A servo motor hangs its shaft down into a greased gear chamber and turns a robot's body through this part. Heights are from the motor's flange, negative downward.

- Motor shaft: 35 across, 70 long, key 10 x 8 x 50 centred at −40, shoulder 39 across at −6, M12 thread in its end.
- Mates with a 128-tooth spur gear of module 2.5, 190 mm away, teeth from −128 to −103. The step between them is 5.33:1.
- A 70 x 90 x 10 shaft seal sits at −10 to −20, already in the housing when this part goes in from above.
- The well around it is 76 across, with its floor at −134.
- Peak torque 90 N m, reversing constantly, 3,500 rpm.
- No grease may reach the motor.

The ratio and centre distance give 24 teeth: 2.5 × (24 + 128) / 2 = 190. They are 29 wide, 2 more than the mating gear at each end.

Peak torque puts 90 / 0.030 = 3,000 N on a tooth, about 140 MPa at its root. Case-hardened 16MnCr5 carries that and resists wear. The blank is turned, slotted and hobbed soft, then hardened; bore and seal land are ground.

The seal runs on a 70 land. The teeth are 65 across their tips, so they pass the lip untouched. A 52 neck, below the tooth roots, lets the hob run out. The keyway stays within the thick land. It ends at −66, short of the bore's floor, where the slotting tool would have no room to run out. So a groove 44 across is turned in the bore from −66 to −71 before the keyway is slotted. It clears the keyway's corners, which lie 43 across, and leaves 13 of wall.

An M12 screw from below pulls the hub against the shaft's shoulder. Its head lies in a counterbore 14 deep, with a sealing washer that stops grease creeping up the bore.

CAD program (build123d, mm):

```python
"""Turret pinion."""

import math
from collections import namedtuple
from build123d import *

X, Y, Z = Vector(1, 0, 0), Vector(0, 1, 0), Vector(0, 0, 1)  # z up the motor's shaft, x toward the keyway
Holes = namedtuple("Holes", "at out d depth kind sink", defaults=("plain", None))  # out: away from the metal; sink: counterbore, across and deep
Seat = namedtuple("Seat", "at out steps")  # a stepped bore: (across, deep) for each step
Gland = namedtuple("Gland", "at out bore radial", defaults=(False,))  # an O-ring's groove, in a face or round a pilot
Servo = namedtuple("Servo", "frame corner flange body length pilot pcd hole shaft shaft_length key key_at")


def polar(r, angle, about=(0, 0)):
    return about[0] + r * math.cos(math.radians(angle)), about[1] + r * math.sin(math.radians(angle))


def facing(at, out, across=None):
    return Plane(at, x_dir=across or (Y if abs(out.X) > 0.9 else X), z_dir=out)


def place(at, out=Z, across=None):
    return Location(facing(at, out, across))


def oblong(u0, u1, v0, v1, r=0):
    return [(u0, v0, r), (u1, v0, r), (u1, v1, r), (u0, v1, r)]


def centred(size, at=(0, 0), r=0):
    return oblong(at[0] - size[0] / 2, at[0] + size[0] / 2, at[1] - size[1] / 2, at[1] + size[1] / 2, r)


LEAD_IN = 0.8
PITCH = {3: 0.5, 4: 0.7, 5: 0.8, 6: 1, 8: 1.25, 10: 1.5, 12: 1.75, 16: 2, 20: 2.5, 24: 2, 125: 2}
CORD, GLAND_DEPTH, GLAND_WIDTH = 3, 2.4, 4  # O-rings are squeezed by 20% and fill 74% of their grooves
MAIN_MOTOR = Servo(174, 116, 18, 218, 248, 114.3, 200, 13.5, 35, 70, (10, 8, 50), 40)
MODULE_1 = 2.5
PINION_1_TEETH = 24
BACKLASH = 0.1
PINION_1 = [(MODULE_1 * (PINION_1_TEETH + 2), -130, -101), (52, -101, -80), (70, -80, -6)]
PINION_1_BORE = 72
KEYWAY_RELIEF = (44, 5)  # a groove in the bore, across and long: the keyway's slotting tool runs out in it
PINION_1_SCREW = -116
PINION_1_HOLE = Holes([Z * PINION_1[0][1]], -Z, 13.5, 60, "plain", (20, PINION_1_SCREW - PINION_1[0][1]))
PLANES = {"x": lambda a: Plane.YZ.offset(a), "y": lambda a: Plane.XZ.offset(-a), "z": lambda a: Plane.XY.offset(a)}


def outline(points, plane=Plane.XY):
    """A closed line through (u, v) corners; a third number rounds that corner."""
    corners, turns = [plane.from_local_coords(tuple(p[:2])) for p in points], []
    for k, (p, at) in enumerate(zip(points, corners)):
        back, on = (corners[k - 1] - at).normalized(), (corners[(k + 1) % len(points)] - at).normalized()
        r, half = p[2] if len(p) > 2 else 0, math.radians(back.get_angle(on)) / 2
        turns.append([at + back * (r / math.tan(half)), at + (back + on).normalized() * (r / math.sin(half) - r), at + on * (r / math.tan(half))] if r else [at])
    edges = []
    for turn, following in zip(turns, turns[1:] + turns[:1]):
        edges += [Edge.make_three_point_arc(*turn)] if len(turn) > 1 else []
        edges.append(Edge.make_line(turn[-1], following[0]))
    return Wire(edges)


def prism(points, axis, start, end, taper=0, edge=0, inset=0):
    """An outline drawn along x (y, z), y (x, z) or z (x, y); edge rounds the rim at its end."""
    way, line = {"x": X, "y": Y, "z": Z}[axis] * math.copysign(1, end - start), outline(points, PLANES[axis](start))
    with BuildPart() as bar:
        section = Face(line.offset_2d(-inset) if inset else line)
        extrude(section if section.normal_at().dot(way) > 0 else -section, amount=abs(end - start), taper=taper)
        if edge:
            fillet(bar.faces().sort_by(Axis((0, 0, 0), way))[-1].edges(), edge)
    return bar.part


def turned(profile, at=(0, 0, 0), out=Z):
    """A (radius, height) profile turned about the line through at."""
    plane = facing(at, out)
    with BuildPart() as round_part:
        revolve(Face(outline(profile, Plane(plane.origin, x_dir=plane.x_dir, z_dir=-plane.y_dir))), axis=Axis(at, out))
    return round_part.part


def shaft_line(steps, lead_in=LEAD_IN):
    """The outside of a stepped shaft, (across, from, to) for each step, with a lead-in on every outer corner."""
    line = []
    for k, (d, start, end) in enumerate(steps):
        before, after = steps[k - 1][0] if k else 0, steps[k + 1][0] if k + 1 < len(steps) else 0
        line += [(d / 2 - lead_in, start), (d / 2, start + lead_in)] if before < d else [(d / 2, start)]
        line += [(d / 2, end - lead_in), (d / 2 - lead_in, end)] if after < d else [(d / 2, end)]
    return line


def seat_line(steps):
    line, mouth = [], 0
    for d, depth in steps:
        line += [(d / 2 + LEAD_IN, -mouth), (d / 2, -mouth - LEAD_IN), (d / 2, -depth)]
        mouth = depth
    return line


def drilled_depth(holes):
    """How deep the drill runs at its full diameter."""
    return holes.depth + (2 * PITCH[holes.d] if holes.kind == "tapped" else 1 if holes.kind == "reamed" else 0)


def drill_size(holes):
    return round(holes.d - PITCH[holes.d] + 0.01, 1) if "tapped" in holes.kind else holes.d - 0.3 if "reamed" in holes.kind else holes.d


def gland_section(gland):
    r = gland.bore / 2
    return centred((GLAND_DEPTH, GLAND_WIDTH), (r + GLAND_DEPTH / 2, 0)) if gland.radial else centred((GLAND_WIDTH, GLAND_DEPTH), (r + CORD / 2, -GLAND_DEPTH / 2))


def cut(*features):
    """Sinks seats, glands and holes into the piece that is being built."""
    for feature in features:
        if isinstance(feature, Gland):
            add(turned(gland_section(feature), feature.at, feature.out), mode=Mode.SUBTRACT)
            continue
        if isinstance(feature, Seat):
            line = seat_line(feature.steps)
            add(turned([(0, 0.5), (line[0][0], 0.5), *line, (0, line[-1][1])], feature.at, feature.out), mode=Mode.SUBTRACT)
            continue
        r, core, deep = feature.d / 2, drill_size(feature) / 2, drilled_depth(feature)
        mouth = [(feature.sink[0] / 2, 0.5), (feature.sink[0] / 2, -feature.sink[1]), (r, -feature.sink[1])] if feature.sink else [(r, 0.5)]
        point = core * (0.36 if max(map(abs, feature.out)) > 0.99 else 0.6)  # slanted holes take a drill of 118 degrees
        floor = [(r, -feature.depth), (core, -feature.depth), (core, -deep), (0, -deep - point)] if deep > feature.depth else [(r, -deep - 0.5), (0, -deep - 0.5)]
        hole = turned([(0, 0.5), *mouth, *floor])
        add([place(at, feature.out) * hole for at in feature.at], mode=Mode.SUBTRACT)


def toothed(module, teeth, start, end, turn=0):
    """A spur gear of 20 degrees, with a tooth centred at turn."""
    pitch, angle = module * teeth / 2, math.radians(20)
    base, root, tip = pitch * math.cos(angle), pitch - 1.25 * module, pitch + module

    def flank(r, side, k):
        roll = math.acos(min(1, base / r))
        half = (math.pi * module / 2 - BACKLASH) / (2 * pitch) + math.tan(angle) - angle - math.tan(roll) + roll
        return Vector(*polar(r, turn + 360 * k / teeth + side * math.degrees(half)), start)

    low, edges = max(base, root), []
    for k in range(teeth):
        up, down = ([flank(r, side, k) for r in (low, (low + tip) / 2, tip)] for side in (-1, 1))
        edges += [Edge.make_line(flank(root, -1, k), up[0])] if low > root else []
        edges += [Edge.make_three_point_arc(*up), Edge.make_line(up[2], down[2]), Edge.make_three_point_arc(*down[::-1])]
        edges += [Edge.make_line(down[0], flank(root, 1, k))] if low > root else []
        edges.append(Edge.make_line(flank(root, 1, k), flank(root, -1, k + 1)))
    with BuildPart() as gear:
        extrude(Face(Wire(edges)), amount=end - start, dir=Z)
    return gear.part


def keyway(motor, start, end):
    """The hub's keyway for that motor's shaft, toward +x: DIN 6885."""
    return prism(oblong(0, keyway_top(motor), -motor.key[0] / 2, motor.key[0] / 2), "z", start, end)


def keyway_end(motor):
    return -motor.key_at - motor.key[2] / 2 - 1


def keyway_top(motor):
    return motor.shaft / 2 + 0.4 * motor.key[1] + 0.2


def drilled(blank, *features):
    with BuildPart() as piece:
        add(blank)
        cut(*features)
    return piece.part


def pinion(steps, module, teeth, motor, depth):
    top = steps[-1][2]
    with BuildPart() as gear:
        add(turned([(0, steps[1][1]), (steps[1][0] / 2, steps[1][1]), *shaft_line(steps[1:])[2:], (0, top)]))
        add(toothed(module, teeth, *steps[0][1:]))
        cut(Seat(Z * top, Z, ((motor.shaft, depth),)))
        r, end = KEYWAY_RELIEF[0] / 2, keyway_end(motor)
        add(turned([(0, end - KEYWAY_RELIEF[1]), (r, end - KEYWAY_RELIEF[1]), (r, end), (0, end)]), mode=Mode.SUBTRACT)
        add(keyway(motor, keyway_end(motor), top), mode=Mode.SUBTRACT)
    return gear.part


result = drilled(pinion(PINION_1, MODULE_1, PINION_1_TEETH, MAIN_MOTOR, PINION_1_BORE), PINION_1_HOLE)
```
